- Holds a drone's springy landing leg up against the flat belly, without any hole in the leg.
- The leg is a leaf 32 mm wide and 8 mm thick, lying flat on the belly.
- Datum: the leaf's centreline, at belly level. Two M5 threads in the frame above stand 21.5 mm to each side.
- When one skid lands first, the leaf levers down on this part with 600 N.
- The leaf must not rattle or creep sideways.
- On one side the cargo rack begins 35 mm from the centreline.
- Outdoors, in rain and grit.
- 160 a year.

Without a hole in the leaf, the grip has to come from a bridge under it. I cut the bridge's profile by water jet from 12 mm 7075-T6 plate, because a laser's heat leaves fine cracks in this alloy's edges. Then I drill both feet 5.5 mm for the M5 screws.

The slot is 32.4 mm wide, so the leaf has 0.2 mm a side and cannot wander. The feet stop 0.3 mm short of the belly. The screws therefore press on the leaf before the feet can touch, and the leaf cannot rattle.

Under the leaf the bridge is 4.3 mm thick. With 600 N spread over the leaf's width, the middle sees 300 x (21.5 - 8) = 4,050 N mm. Over 37 mm³ that is 110 MPa. The screws' preload adds to it, so their torque is limited to 1.5 N m, with threadlocker to keep them there. That pulls about 1,500 N in each screw and bends the bridge onto the leaf's edges, 5.5 mm from the screws: 1,500 x 5.5 / 37 = 223 MPa more. The sum of 333 MPa stays below the plate's yield of about 460 MPa, and the two screws' 3,000 N keep the leaf pressed up against the 600 N. The length of 54 mm keeps about 2.5 mm of metal round each hole and stays clear of the rack. Anodising protects it outdoors.

The part in CadQuery (millimetres):

```python
"""Leg clamp. A bridge under the leaf, whose feet stop just short of the belly, at z = 0."""

import cadquery as cq

CLEAR = {3: 3.4, 4: 4.5, 5: 5.5, 6: 6.6}
SLIP = 0.4  # play across the slot's width, half of it on each side of the leaf
BOW_ROOT_W = 32
BOW_T = 8
LEG_CLAMP, LEG_BOLT_Y, LEG_NIP = (12, 54, 12), 21.5, 0.3  # no hole weakens the leaf

width, length, height = LEG_CLAMP
slot = cq.Workplane("XY").box(width, BOW_ROOT_W + SLIP, BOW_T, centered=(True, True, False))
clamp = (
    cq.Workplane("XY", origin=(0, 0, -LEG_NIP - height))
    .box(width, length, height, centered=(True, True, False))
    .cut(slot.translate((0, 0, -BOW_T)))
    .pushPoints([(0, -LEG_BOLT_Y), (0, LEG_BOLT_Y)])
    .circle(CLEAR[5] / 2)
    .cutThruAll()
)

result = clamp
```
